Slung between a drone's legs, this platform carries a 12.5 kg battery on top and a 2.5 kg camera gimbal and up to 10 kg of payload below; 100 a year, outdoors. From the body's centre (x across, y back, in mm), two 15 mm square rails run under it at y = -120 and 70, screwed up through it into leg clamps at x = ±184.8 and ±197.8. The pack, 196 x 340, is centred at y = -2 on runners screwed at x = ±84, y = -147, -2 and 143. Its 25 mm straps pass down at y = -88 and 40, and its stops need M4 threads at (±20, -183.5), (±20, 179.5) and x = ±109.5, y = -60, -20, 90 and 130. The gimbal hangs from M4 screws at x = ±70, y = -141 and -53, and payloads from M5 threads at x = ±100 over the rails.

Since two rails carry the weight to the legs, the platform itself only has to tie many fixings together and hold the gimbal's 2.5 kg. A flat 2 mm sheet of 6061 does that, laser-cut, jig-drilled and painted.

Two millimetres is too thin for good threads, so the M4 and M5 places get 5.4 and 6.4 mm holes for self-clinching nuts. The payload's holes lie right over the rails, which then take the 10 kg directly. Screws for rails, gimbal and runners pass through plain holes.

The outline is widest, 416 mm, where it meets the leg clamps, and steps in to 370 mm between them. Five windows with 10 mm corners take out about 240 g and leave strips for the runners, the rear rail and the stops; the front rail bridges the front window. Four slots, 31 x 4 mm, lie just outside the pack's sides, so the straps run straight down and have 3 mm of room at each edge.

The model, in build123d:

```python
"""Battery tray."""

import math
from collections import namedtuple
from build123d import *

NEG_Z = (0, 0, -1)
SIDES = (-1, 1)
BASED = (Align.CENTER, Align.CENTER, Align.MIN)
PITCHES = {3: 0.5, 4: 0.7, 5: 0.8, 6: 1}  # ISO metric
CLEAR = {3: 3.4, 4: 4.5, 5: 5.5, 6: 6.2}
CLINCH = {4: (5.4, 7.9), 5: (6.4, 8.7)}  # self-clinching nuts: hole and body
Drilled = namedtuple("Drilled", "at way d depth kind", defaults=["plain"])


def turned(x, y, degrees):
    c, s = math.cos(math.radians(degrees)), math.sin(math.radians(degrees))
    return x * c - y * s, x * s + y * c


def corners(x, y):
    return [(-x, -y), (x, -y), (x, y), (-x, y)]


def both_sides(points):
    """A closed outline from its right half."""
    return [*points, *((-x, y) for x, y in reversed(points))]


def tan(degrees):
    return math.tan(math.radians(degrees))


PLATE = 2
SKID_X = 400
SKID_Z = 30
SPLAY = 25
STRUT_Y = (-120, 70)
TRAY_Z = 395  # height of its top over the ground, which sets the leg clamps' places; here its underside is on z = 0
COLLAR_X = SKID_X - (TRAY_Z - SKID_Z) * tan(SPLAY)
COLLAR_SCREWS = (-45, -32)
TRAY_EDGE = [(115, -222), (150, -188), (COLLAR_X - 22, -160), (COLLAR_X - 22, -100), (185, -70), (185, 20), (COLLAR_X - 22, 50), (COLLAR_X - 22, 95), (128, 112), (104, 192)]
TRAY_WINDOWS = [(0, -104, 104, 120), (0, 22, 128, 64), (0, 126, 128, 76), *((s * 146, -25, 48, 150) for s in SIDES)]
RAIL_SCREWS = [s * (COLLAR_X + x) for s in SIDES for x in COLLAR_SCREWS]
BATTERY = (196, 340, 142)
BATTERY_Y = -2
PAYLOAD_AT = [(s * 100, y) for y in STRUT_Y for s in SIDES]  # four M5 through the rails; a load hangs there in the gimbal's place, or clear of its sweep
RUNNER_X = 84
RUNNER_SCREWS = (-145, 0, 145)
STOP_SCREW = (20, 11)
STOP_PLAY = 0.5
GUIDE_Y = (-40, 110)
STRAP_W, STRAP_T, STRAP_Y = 25, 1.5, (-88, 40)
YAW_Y = -97
DAMPER_X = 70
HANGER_AT = corners(DAMPER_X, 44)


def facing(point, way):
    return Location(Plane(origin=point, z_dir=way))


def drill(holes):
    """Cuts the holes in the piece that is being built; a blind thread has three pitches of core hole under it."""
    for hole in holes:
        with Locations(facing(hole.at, hole.way)):
            Cylinder(hole.d / 2, hole.depth, align=BASED, mode=Mode.SUBTRACT)
            if hole.kind == "tap":
                pitch = PITCHES[hole.d]
                Cylinder((hole.d - pitch) / 2, hole.depth + 3 * pitch, align=BASED, mode=Mode.SUBTRACT)


STOP_X, STOP_Y = BATTERY[0] / 2 + STOP_PLAY, BATTERY[1] / 2 + STOP_PLAY
STOP_PLACES = [(0, BATTERY_Y - STOP_Y, 180), *((s * STOP_X, y, -90 * s) for s in SIDES for y in GUIDE_Y), (0, BATTERY_Y + STOP_Y, 0)]  # x, y and turn; the last comes off
STOP_SCREWS = [(x + u, y + v) for x, y, angle in STOP_PLACES for s in SIDES for u, v in [turned(s * STOP_SCREW[0], STOP_SCREW[1], angle)]]
TRAY_HOLES = [Drilled((x, y, PLATE), NEG_Z, CLINCH[d][0], PLATE) for places, d in ((STOP_SCREWS, 4), (PAYLOAD_AT, 5)) for x, y in places]
RUNNER_AT = [(s * RUNNER_X, BATTERY_Y + y) for s in SIDES for y in RUNNER_SCREWS]
HANGERS = [(x, YAW_Y + y) for x, y in HANGER_AT]
STRAP_X = BATTERY[0] / 2 + STRAP_T

with BuildPart() as tray:
    with BuildSketch() as outline:
        Polygon(*both_sides(TRAY_EDGE), align=None)
        fillet(outline.vertices(), 14)
        for x, y, w, h in TRAY_WINDOWS:
            with Locations((x, y)):
                RectangleRounded(w, h, 10, mode=Mode.SUBTRACT)
        with Locations(*((s * (STRAP_X + STRAP_T / 2), y) for s in SIDES for y in STRAP_Y)):
            SlotOverall(STRAP_W + 6, 4, rotation=90, mode=Mode.SUBTRACT)
        with Locations(*((x, y) for x in RAIL_SCREWS for y in STRUT_Y), *HANGERS):
            Circle(CLEAR[4] / 2, mode=Mode.SUBTRACT)
        with Locations(*RUNNER_AT):
            Circle(CLEAR[3] / 2, mode=Mode.SUBTRACT)
    extrude(amount=PLATE)
    drill(TRAY_HOLES)

result = tray.part
```
